The rear axle of our mowing robot steers freely about an upright kingpin. This housing carries the kingpin's bearings and ends the travel. Datum: the frame's top face on the kingpin's axis, 0° toward the tail.

Frame and floor below have a 52.5 mm hole. Four M6 bolts come up at 0, 90, 180 and 270° on a 70 mm circle. Two 20 × 42 × 12 bearings, 13 mm apart, start 2 mm below the datum; a 25 × 42 × 7 seal goes under them. The axle pushes up in use and hangs when the robot is lifted.

A steering finger, 20 mm wide with a 36 mm hub, turns between heights 41 and 53 mm. It must stop at 25° either side of 0°, on 4 mm pads 31.3 mm out, against 19 Nm. Roll adds 16 Nm of tilt. Two M4 sensor posts stand at 126 and 234° on the 70 mm circle. 150 a year, outdoors.

Bearing seats and mounting face must be true to each other, so the housing is turned from 6061 bar, and the stops are milled from the same piece.

The bore is a tight fit for both bearings. Its shoulder is at the top, where the axle's push arrives; the circlip below only holds the axle when it hangs. The bearings' centres are 25 mm apart, so 16 Nm of tilt puts 640 N on each. The 52 mm barrel leaves 5 mm of wall and reaches 11 mm below the frame's top face, enough to hold the seal.

The flange, 84 × 8 mm, is threaded for the bolts and the sensor posts.

Two solid lugs rise 54 mm, just past the finger, with faces parallel to its flanks at full lock, so that the pads bear evenly. 19 Nm at 31.3 mm is 607 N. It acts 8 mm above the barrel's top and bends a lug there with about 10 MPa.

CAD program (CadQuery, mm):

```python
"""Pivot housing. Its two lugs end the steering travel; origin on the frame."""

import math
import cadquery as cq

STEER_RANGE = 25
DECK = 172
TUB_WALL = 4
SHEET = 3
FRAME_Z = DECK + TUB_WALL
FRAME_TOP = FRAME_Z + SHEET
MILLED_R = 6.5
PIVOT_BEARING, PIVOT_SPACER, PIVOT_BEARING_Z = (20, 42, 12), 13, FRAME_TOP - 2  # 6004
PIVOT_NUT_Z, PIVOT_NUT = PIVOT_BEARING_Z + 2 * PIVOT_BEARING[2] + PIVOT_SPACER, 6  # KM4, M20 x 1
PIVOT_D, PIVOT_FLANGE, PIVOT_PCD, PIVOT_DROP = 52, (84, 8), 70, 11
STANDOFF_ANGLES = (126, 234)
FINGER_Z = PIVOT_NUT_Z + PIVOT_NUT
FINGER_T = 12
ARM_Z = FINGER_Z + FINGER_T
ARM_WIDE = 20
BUFFER = (16, 4, FINGER_T)
STOP_FACE, STOP_BACK, STOP_BORE, STOP_TOP = ARM_WIDE / 2 + BUFFER[1], 76, PIVOT_D + 2, ARM_Z + 1  # a stop's face lies so far from the finger's middle at full lock, its back at that angle
M7 = -0.01


def polar(r, degrees):
    return r * math.cos(math.radians(degrees)), r * math.sin(math.radians(degrees))


def circle_of(pcd, count, start=0):
    return [polar(pcd / 2, start + k * 360 / count) for k in range(count)]


def disc(d, z0, z1):
    """A round step about z, from z0 to z1."""
    return cq.Workplane("XY", origin=(0, 0, z0)).circle(d / 2).extrude(z1 - z0)


STANDOFFS = [polar(PIVOT_PCD / 2, angle) for angle in STANDOFF_ANGLES]
BARREL_TOP, STOP_RISE = PIVOT_NUT_Z + 4 - FRAME_TOP, STOP_TOP - FRAME_TOP


def stop_lug(height):
    """One steering stop, running in to the axis; the other is its mirror image."""
    reach = PIVOT_FLANGE[0]
    c, s = polar(1, STEER_RANGE)
    face = [(along * c - STOP_FACE * s, along * s + STOP_FACE * c) for along in (STOP_FACE, reach)]
    return (
        cq.Workplane("XY")
        .polyline([*face, polar(reach, STOP_BACK), (0, 0)])
        .close()
        .extrude(height)
        .intersect(disc(PIVOT_FLANGE[0], 0, height))
    )


def at_barrel(edge):
    """Whether an upright edge lies where a stop meets the barrel."""
    p = edge.Center()
    return abs(math.hypot(p.x, p.y) - PIVOT_D / 2) < 0.01 and abs(p.y) > 1


seat, low, high, (flange, thick) = PIVOT_BEARING[1] + M7, PIVOT_BEARING_Z - FRAME_TOP, PIVOT_NUT_Z - FRAME_TOP, PIVOT_FLANGE

web = stop_lug(BARREL_TOP)
barrel = (
    disc(PIVOT_D, 0, BARREL_TOP)
    .union(web)
    .union(web.mirror("XZ"))
    .edges("|Z")
    .filter(at_barrel)
    .fillet(MILLED_R)
)
lug = stop_lug(STOP_RISE).cut(disc(STOP_BORE, 0, STOP_RISE))

part = (
    barrel
    .union(disc(flange, 0, thick))
    .union(disc(PIVOT_D, -PIVOT_DROP, 0))
    .union(lug)
    .union(lug.mirror("XZ"))
    .cut(disc(seat, -PIVOT_DROP, high))
    .cut(disc(37, high, BARREL_TOP))
    .cut(disc(44.5, low - 1.85, low))  # groove for DIN 472 42
    .faces("<Z")
    .edges()
    .chamfer(0.8)
)

result = (
    part
    .copyWorkplane(cq.Workplane("XY", origin=(0, 0, thick)))
    .pushPoints(circle_of(PIVOT_PCD, 4))
    .hole(6, thick)
    .copyWorkplane(cq.Workplane("XY", origin=(0, 0, thick)))
    .pushPoints(STANDOFFS)
    .hole(4, thick)
)
```
